This fixed shaft carries a driven wheel with its motor inside, on an indoor robot; 400 are made a year. From the tyre's mid-plane, outward positive, it meets a 15 × 32 × 9 bearing at 18 to 27 mm, a stator carrier with a 20 mm bore at 0 to 13.5 mm and a 6 × 6 × 12 key, a 17 × 35 × 10 bearing at −32.5 to −22.5 mm, the 16.05 mm bore of a brake, which centres on it, at −57.5 to −39.5 mm, and a suspension arm from −57.5 to −89.5 mm. The arm has a 16 mm saddle, a flat clamp below and a 6 mm vertical dowel from above at −73.5 mm. Both outer rings turn. Three 2.4 mm cores and one 3 mm cable must run from the stator to the arm's inner side. Loads are 830 N at the tyre and 16 N·m of motor torque; magnets pull at the stator as it is fitted.

Bending is greatest where the shaft enters the arm: 830 N × 57.5 mm gives about 140 MPa with the cable bore and flat taken off. C45 bears that. The shaft is turned, then milled.

Since the inner rings stand still under the load, both journals are 0.01 mm under size and the rings slide on. A 22 mm collar separates carrier and inner bearing and leaves 0.2 mm of end float.

The key takes 16 N·m as 1.6 kN at the 20 mm seat. A flat 1 mm deep under the arm end meets the clamp. A blind hole above takes the dowel and fixes the shaft endwise; it stops 1 mm short of the bore.

Cables use a 9 mm bore from the inner end and leave by an 8 × 18 mm cross slot in the thick collar. An M6 thread in the nose takes a mandrel, which guides the stator past the magnets.

The part in FreeCAD (millimetres):

```python
"""Axle. A mandrel screwed to its nose runs ahead through the drum's bearing, and leads the stator into the magnets."""

import FreeCAD as App
import Part
from FreeCAD import Vector

WHEEL_X = 212
DRUM_FLOOR_Z = 18
OUTER_BEARING, INNER_BEARING = (15, 32, 9), (17, 35, 10)  # 6002 and 6003
JOURNAL_PLAY = 0.01
END_FLOAT = 0.2
MANDREL_TAP = 10
LID_FLOOR_Z = -22.5
AXLE_D, AXLE_END_Z, AXLE_FLAT, AXLE_FLAT_Z, AXLE_BORE, AXLE_BORE_Z = 16, -86, 7, -57, 9, -5
AXLE_PIN_SEAT = (6.1, 5.5)
COLLAR_D = 22
CARRIER_BORE = 20
CARRIER_PRESS = 0.04
AXLE_SLOT, AXLE_SLOT_Z = (8, 18), -12  # where the cables leave the axle
KEY = (6, 12)
KEY_Z = 7.5
KEY_SEAT = 6.5
KEY_SEAT_W = KEY[0] - 0.03  # P9
LEAD_IN = 0.5
ARM_X = 138.5

AXLE_PIN_Z = ARM_X - WHEEL_X


def half_section(*points):
    """The section of a turned piece, from (diameter, z) corners."""
    corners = [Vector(d / 2, 0, z) for d, z in points]
    return Part.Face(Part.makePolygon(corners + corners[:1]))


def upright_slot(centre, length, width, travel):
    """A round-ended slot, long in z, swept from its centre along travel."""
    reach = Vector(0, 0, (length - width) / 2)
    tip = Vector(0, 0, width / 2)
    side = travel.cross(Vector(0, 0, 1)).normalize() * (width / 2)
    top, bottom = centre + reach, centre - reach
    outline = [
        Part.LineSegment(bottom + side, top + side),
        Part.Arc(top + side, top + tip, top - side),
        Part.LineSegment(top - side, bottom - side),
        Part.Arc(bottom - side, bottom - tip, bottom + side),
    ]
    return Part.Face(Part.Wire([e.toShape() for e in outline])).extrude(travel)


DRUM_BEARING_TOP = DRUM_FLOOR_Z + OUTER_BEARING[2]
LID_BEARING_Z = LID_FLOOR_Z - INNER_BEARING[2]
NOSE_D, JOURNAL_D = OUTER_BEARING[0] - JOURNAL_PLAY, INNER_BEARING[0] - JOURNAL_PLAY
CARRIER_SEAT_D = CARRIER_BORE + CARRIER_PRESS
AXLE_NOSE = [(NOSE_D - 1, DRUM_BEARING_TOP + LEAD_IN), (NOSE_D, DRUM_BEARING_TOP), (NOSE_D, DRUM_FLOOR_Z), (CARRIER_SEAT_D - 1, DRUM_FLOOR_Z),
             (CARRIER_SEAT_D, DRUM_FLOOR_Z - 1), (CARRIER_SEAT_D, 0), (COLLAR_D, 0)]
AXLE_TAIL = [(AXLE_D - 1, AXLE_END_Z), (AXLE_D, AXLE_END_Z + LEAD_IN), (AXLE_D, LID_BEARING_Z - 1.5), (JOURNAL_D, LID_BEARING_Z - LEAD_IN),
             (JOURNAL_D, LID_FLOOR_Z + END_FLOAT), (COLLAR_D, LID_FLOOR_Z + END_FLOAT)]

section = half_section((0, AXLE_NOSE[0][1]), *AXLE_NOSE, *AXLE_TAIL[::-1], (AXLE_BORE + 1, AXLE_END_Z), (AXLE_BORE, AXLE_END_Z + LEAD_IN), (AXLE_BORE, AXLE_BORE_Z), (0, AXLE_BORE_Z + 1.6))
axle = section.revolve(Vector(0, 0, 0), Vector(0, 0, 1), 360)

# M6
nose_end = Vector(0, 0, AXLE_NOSE[0][1])
axle = axle.cut(Part.makeCylinder(3, MANDREL_TAP, nose_end, Vector(0, 0, -1)))
axle = axle.cut(Part.makeCylinder(2.5, MANDREL_TAP + 2, nose_end, Vector(0, 0, -1)))

axle = axle.cut(Part.makeBox(AXLE_D, 2, AXLE_FLAT_Z - AXLE_END_Z, Vector(-AXLE_D / 2, -AXLE_FLAT - 2, AXLE_END_Z)))
axle = axle.cut(Part.makeCylinder(AXLE_PIN_SEAT[0] / 2, AXLE_D / 2, Vector(0, AXLE_PIN_SEAT[1], AXLE_PIN_Z), Vector(0, 1, 0)))
axle = axle.cut(upright_slot(Vector(0, -KEY_SEAT, KEY_Z), KEY[1], KEY_SEAT_W, Vector(0, -KEY[0], 0)))
axle = axle.cut(upright_slot(Vector(-COLLAR_D, 0, AXLE_SLOT_Z), AXLE_SLOT[1], AXLE_SLOT[0], Vector(2 * COLLAR_D, 0, 0)))

result = axle.removeSplitter()
Part.show(result)
```
